- Seals the hinged cover of a vacuum cleaner's dirt bin, and keeps dirty air from passing over the filter.
- Origin: centre of the bin, at the level of its rim; y forward.
- Bin rim: 138.6 x 88.6 mm outside, corners of 8.3 mm radius, wall 1.5 mm.
- Filter: 80 mm wide, 7 mm thick, top level with the rim, rear face at y -36.5. Its side rails reach x ±44. Behind it lies the clean side.
- Cover: flat underside 2.0 mm above the rim when shut, inside a skirt of 139 x 89 mm. A tray hangs from it over x ±56.6, y -29 to 33.6; stay clear of it.
- 700 Pa across the seal; dust; opened at every emptying.
- 100,000 a year.

Two leaks matter here: inward over the rim, since the fan keeps the bin under suction, and from the dirty to the clean side over the filter. One flat piece can stop both, so I cut it from foam sheet with a steel-rule die.

The sheet is 3 mm thick. The shut cover leaves 2, so the foam is squeezed by a third, enough to follow a moulded rim without a strong catch.

Outside it matches the rim. The band is 4 mm wide on a 1.5 mm wall, so it still covers the wall if it is stuck down slightly off place.

At the rear the band widens to a bridge 90 mm long that ends at y -35. It roofs the clean space, lies 1.5 mm over the filter's rear edge and covers the rear ends of both rails. The bridge ends 6 mm short of the cover's tray.

CAD program (FreeCAD, mm):

```python
"""Cover gasket, unsqueezed, with its underside at z = 0. The bin's centre lies at y = -20 here, not at the origin."""

import FreeCAD as App
import Part
from FreeCAD import Vector

FOAM_T = 3.0
BIN_Y = -20.0
WELL_HALF = (72.0, 47.0)
WELL_CORNER = 11.0
BIN_GAP = 2.7
FILTER_HALF = 40.0
FILTER_Y = (-56.5, -49.5)


def slab(x0, x1, y0, y1, r=0.0, out=0.0):
    """A rectangular slab of foam with corners of radius r, grown all round by out."""
    w, h = x1 - x0 + 2 * out, y1 - y0 + 2 * out
    box = Part.makeBox(w, h, FOAM_T, Vector(x0 - out, y0 - out, 0))
    if r and r + out > 0:
        corners = [e for e in box.Edges if e.BoundBox.ZLength > FOAM_T / 2]
        box = box.makeFillet(r + out, corners)
    return box


def bin_plan(inset):
    (x, y) = WELL_HALF
    return slab(-x, x, BIN_Y - y, BIN_Y + y, WELL_CORNER, -inset)


opening = bin_plan(BIN_GAP + 4).cut(slab(-FILTER_HALF - 5, FILTER_HALF + 5, -80, FILTER_Y[0] + 1.5))
gasket = bin_plan(BIN_GAP).cut(opening)

result = gasket
Part.show(result)
```
